Inside a linear ball bushing, one piece guides five endless circuits of 2.381 mm balls between a steel sleeve and a 16 mm shaft. Design that piece.
- Sleeve bore: five flats 10.6 mm from the axis, 72° apart, with corners at radius 11.7.
- A land, 2.7 wide at its foot, runs along the middle of each flat at radius 10.38. It carries load over 19.2 mm, centred on mid-length.
- Eight balls per circuit must run between land and shaft; the rest return clear of the shaft.
- Steel stops lie 14.8 mm either side of mid-length. Their bore is 20.5 mm.
- Balls must stay in when the shaft is withdrawn, and circulate in both directions.
- A catching shaft may push endwise with 100 N.
- Greased, -20 to +80 °C.
- Quantity: 200,000 a year.

Five curved tracks in one piece, made in this quantity, point to injection moulding. Acetal slides well against steel and resists grease.

The outside copies the sleeve's section 0.1 mm inside it, so the piece cannot turn. At 29.2 mm long it has 0.4 mm of end play, against 0.19 mm of growth at 80 °C.

Each track is a flat oval that lies nearest the shaft at its loaded row, so the bends carry balls away from the shaft. It is 2.6 mm wide. Its slot is at most 2.0 mm wide where it meets the track, too narrow for a ball, and continues 110° round each bend to a blunt pick-up lip.

The bore opens at 0.5° from 16.4 mm in the middle, for two core pins. Four side slides form five tracks, so four tracks have one wall laid back to release. Troughs between circuits thin the plastic to about 2 mm. The slot lips are thin, and the 100 N push on them has to be tested.

The model, in build123d:

```python
"""Retainer."""

from math import copysign, radians, tan
from build123d import *

SHAFT_D = 16  # takes a hardened g6 shaft
CIRCUITS = 5
BALL_D = 2.381  # 3/32 inch
BALL_PITCH = 2.4
ROW_BALLS = 8
BEND_R = BALL_PITCH  # a chord of 60 degrees is as long as its radius
STRAIGHT = ROW_BALLS * BALL_PITCH
PITCH_R = (SHAFT_D + BALL_D) / 2
OVAL = Plane((PITCH_R, -BEND_R, 0), x_dir=(0, 0, 1), z_dir=(1, 0, 0)).location
ROW_ANGLES = [k * 360 / CIRCUITS for k in range(CIRCUITS)]
SEAT_Z = 14.8
LAND_W = 2.7
LAND_H = 0.6
LAND_FLANK = 30
FLAT_R, RELIEF_D = 10.6, 23.4  # broached roof over the bends and the return rows
RETAINER_L = 2 * SEAT_Z - 0.4  # end play for tolerance and for growth at 80 C
RETAINER_GAP, RETAINER_CHAMFER = 0.1, 0.3
RETAINER_BORE, BORE_DRAFT = 16.4, 0.5  # at the middle, opening to both ends
TRACK_W, TRACK_H, DRAFT = 2.6, 1.5, 2
SLIDE_ANGLES = [90 * round(angle / 90) for angle in ROW_ANGLES]  # one wall of a track is laid back toward the nearest of four mould slides
SLOT_W, SLOT_DEPTH, SLOT_TURN = 2, 2.2, 110  # the slot runs on round each bend, to where the floor is thick enough for a blunt pick-up lip
FLOOR_SLOPE = 40  # where the round floor runs into the walls
POCKET_L, POCKET_W, POCKET_R = 24.5, 0.8, 10.2  # floor of the trough that cores out the wall between circuits
POCKET_ANGLE, POCKET_DRAFT, POCKET_FILLET = 24, 44, 0.8


def bore_section(gap=0):
    """The sleeve's broached section, or the retainer's that lies a gap inside it and is keyed by it."""
    with BuildSketch() as section:
        RegularPolygon(FLAT_R - gap, CIRCUITS, major_radius=False, rotation=180)
        Circle(RELIEF_D / 2 - gap, mode=Mode.INTERSECT)
        with PolarLocations(FLAT_R - gap, CIRCUITS):
            Trapezoid(LAND_W + gap, LAND_H, LAND_FLANK, rotation=90, align=(Align.CENTER, Align.MIN), mode=Mode.SUBTRACT)
    return section.sketch


def splay(rise, lean):
    """How much wider a groove gets over a rise, and how far its middle shifts, to draw along a slide that leans."""
    upright, laid_back = (rise * tan(radians(DRAFT + extra)) for extra in (0, abs(lean)))
    return upright + laid_back, copysign(1, lean) * (laid_back - upright) / 2


def ball_track(lean):
    """One oval groove. Under the loaded row it opens into the bore by a slot narrower than a ball."""
    foot = -TRACK_W / 2 * tan(radians(FLOOR_SLOPE / 2))
    lip = foot - (TRACK_W - SLOT_W) / 2 / tan(radians(FLOOR_SLOPE))
    with BuildLine() as slot:
        row = Line((-STRAIGHT / 2, -BEND_R), (STRAIGHT / 2, -BEND_R))
        JernArc(row @ 1, row % 1, BEND_R, SLOT_TURN)
        JernArc(row @ 0, -(row % 0), BEND_R, -SLOT_TURN)
    with BuildPart() as track:
        wider, shift = splay(TRACK_H - foot, lean)
        for side, mode in ((1, Mode.ADD), (-1, Mode.SUBTRACT)):  # outer wall, then the island
            with BuildSketch(Plane.XY.offset(foot)):
                SlotCenterToCenter(STRAIGHT, 2 * BEND_R + side * TRACK_W)
            with BuildSketch(Plane((0, shift, TRACK_H))):
                SlotCenterToCenter(STRAIGHT, 2 * BEND_R + side * (TRACK_W + wider))
            loft(ruled=True, mode=mode)
        for half in (Rot(0, 0, 0), Rot(0, 0, 180)):  # round floor of a bend and a straight
            across = Plane(half * Plane.YZ.offset(STRAIGHT / 2).location)
            with BuildSketch(across) as floor:
                with BuildLine():
                    arc = CenterArc((BEND_R, 0), TRACK_W / 2, 180 + FLOOR_SLOPE, 180 - 2 * FLOOR_SLOPE)
                    Polyline(arc @ 1, (BEND_R + TRACK_W / 2, foot), (BEND_R - TRACK_W / 2, foot), arc @ 0)
                make_face()
            revolve(axis=Axis(across.origin, (0, 0, 1)), revolution_arc=-180)
            extrude(floor.sketch, amount=STRAIGHT, dir=-across.z_dir)
        for height in (-SLOT_DEPTH, 0):  # slot
            wider, shift = splay(height - lip, lean)
            with BuildSketch(Plane((0, shift, height))):
                SlotArc(slot.wire(), SLOT_W + wider)
        loft(ruled=True)
    return track.part


def half_bore():
    """The retainer's bore from its middle to one end."""
    with BuildPart() as bore:
        with BuildSketch():
            Circle(RETAINER_BORE / 2)
        extrude(amount=RETAINER_L / 2, taper=-BORE_DRAFT)
    return bore.part


end, rim = RETAINER_L / 2, RELIEF_D / 2 - RETAINER_GAP
with BuildPart() as pocket:
    with BuildSketch(Plane.YZ.offset(POCKET_R)):
        SlotOverall(POCKET_L, POCKET_W, rotation=90)
    extrude(amount=RELIEF_D / 2 - POCKET_R, taper=-POCKET_DRAFT)
    fillet(pocket.faces().sort_by(Axis.X)[0].edges(), POCKET_FILLET)
with BuildPart() as retainer:
    extrude(bore_section(RETAINER_GAP), amount=end, both=True)
    add([half_bore(), half_bore().mirror(Plane.XY)], mode=Mode.SUBTRACT)
    with BuildSketch(Plane.XZ):  # lead-in chamfer
        Polygon((rim, end - RETAINER_CHAMFER), (rim + 1, end), (rim - RETAINER_CHAMFER, end), align=None)
        mirror(about=Plane.XZ)
    revolve(axis=Axis.Z, mode=Mode.SUBTRACT)
    for angle, slide in zip(ROW_ANGLES, SLIDE_ANGLES):
        add(Rot(0, 0, angle) * OVAL * ball_track(angle - slide), mode=Mode.SUBTRACT)
    with PolarLocations(0, CIRCUITS, POCKET_ANGLE):
        add(pocket.part, mode=Mode.SUBTRACT)

result = retainer.part
```
